In a battery of upright 21700 cells, this link joins three parallel cells to the next three in series. Datum: the middle of the six cells, which stand three along x and two along y at 22.5 mm pitch.

The link lies on a plastic holder with a 1.1 mm floor. A 15 mm window over each cell shows its pole; the positive pole is a flat 10 mm across, ringed by the cell's negative shoulder. On the holder stand 2.4 mm pins at (±11.25, ±11.25) and ribs 7 x 1 mm at x = -22.5, 0 and 22.5 on y = 0. Pins and ribs are 1.2 mm high and carry an insulating sheet.

One 24 AWG balance wire joins the link in the hollow at (-11.25, 0). Current is 60 A lasting and 120 A briefly, shared by the three cell pairs. The aircraft vibrates. 1,800 a year.

Each cell's current crosses straight to its partner, so a single wide plate beats separate strips. It measures 59 x 36.5 mm in 0.4 mm copper. Along the middle, the rib slots and wire hole leave 33 mm of width: 120 / (33 x 0.4) = 9 A/mm² in bursts and half that in steady flight.

The poles lie 1.1 mm below the holder's outer face. Six dimples of that depth reach them, with 6 mm flat bottoms that stay 2 mm inside the positive pole's edge, away from the negative shoulder. They are laser-welded, and 5 µm of nickel on the copper helps the weld.

Four 3 mm holes drop over the pins and three 8 x 2 mm slots over the ribs, so the link places itself before welding. The pins and ribs still stand 0.8 mm above it to carry the sheet. The balance wire is soldered into a 2 mm hole beforehand.

Outline, holes and dimples suit punching from sheet.

The part in CadQuery (millimetres):

```python
"""Wide link."""

import cadquery as cq

CELL_PITCH = 22.5
COLUMNS = 6
HOLDER_FLOOR = 1.1
STRIP_T, STRIP_W, DIMPLE_D = 0.4, 14, 6  # 9 A a square millimetre across the link's middle at 120 A; a dimple reaches each pole through the holder
TAP_HOLE = 2
PIN_D, PIN_PLAY = 2.4, 0.3  # the link drops over four pins of the holder
RIB_L = 7
RIB_T = 1
RIB_PLAY = 0.5
GROUP = COLUMNS // 2
WIDE_LINK = dict(columns=GROUP, rows=2, taps=[(-CELL_PITCH / 2, 0)])


def strip_layout(columns, rows, lug=None, taps=()):
    """A strip's corners, anticlockwise, the places of its dimples, and its holes (x, y, length, width). No pin stands on x = 0."""
    a, b = (((n - 1) * CELL_PITCH + STRIP_W) / 2 for n in (columns, rows))
    ear = [(lug[0], -b), (lug[0], -b - lug[2]), (lug[0] + lug[1], -b - lug[2]), (lug[0] + lug[1], -b)] if lug else []
    lower = ear[1:] if lug and lug[0] == -a else [(-a, -b), *ear]
    places = lambda nx, ny: [((i - (nx - 1) / 2) * CELL_PITCH, (j - (ny - 1) / 2) * CELL_PITCH) for j in range(ny) for i in range(nx)]
    pins = [(x, y, PIN_D + 2 * PIN_PLAY, PIN_D + 2 * PIN_PLAY) for x, y in places(columns - 1, rows) if x]
    ribs = [(x, y, RIB_L + 2 * RIB_PLAY, RIB_T + 2 * RIB_PLAY) for x, y in places(columns, rows - 1)]
    return [*lower, (a, -b), (a, b), (-a, b)], places(columns, rows), pins + ribs + [(x, y, TAP_HOLE, TAP_HOLE) for x, y in taps]


def cell_strip(corners, dimples, holes):
    """Its dimples point up, toward the cells, and are laser-welded to the poles"""
    strip = cq.Workplane("XY").polyline(corners).close()
    for x, y, length, width in holes:
        strip = strip.moveTo(x, y)
        strip = strip.slot2D(length, width) if length > width else strip.circle(width / 2)
    strip = strip.extrude(STRIP_T)

    cone = cq.Solid.makeCone(DIMPLE_D / 2 + HOLDER_FLOOR, DIMPLE_D / 2, HOLDER_FLOOR)
    cones = cq.Workplane("XY").pushPoints(dimples).eachpoint(lambda loc: cone.moved(loc))
    return strip.union(cones.translate((0, 0, STRIP_T))).cut(cones)


result = cell_strip(*strip_layout(**WIDE_LINK))
```
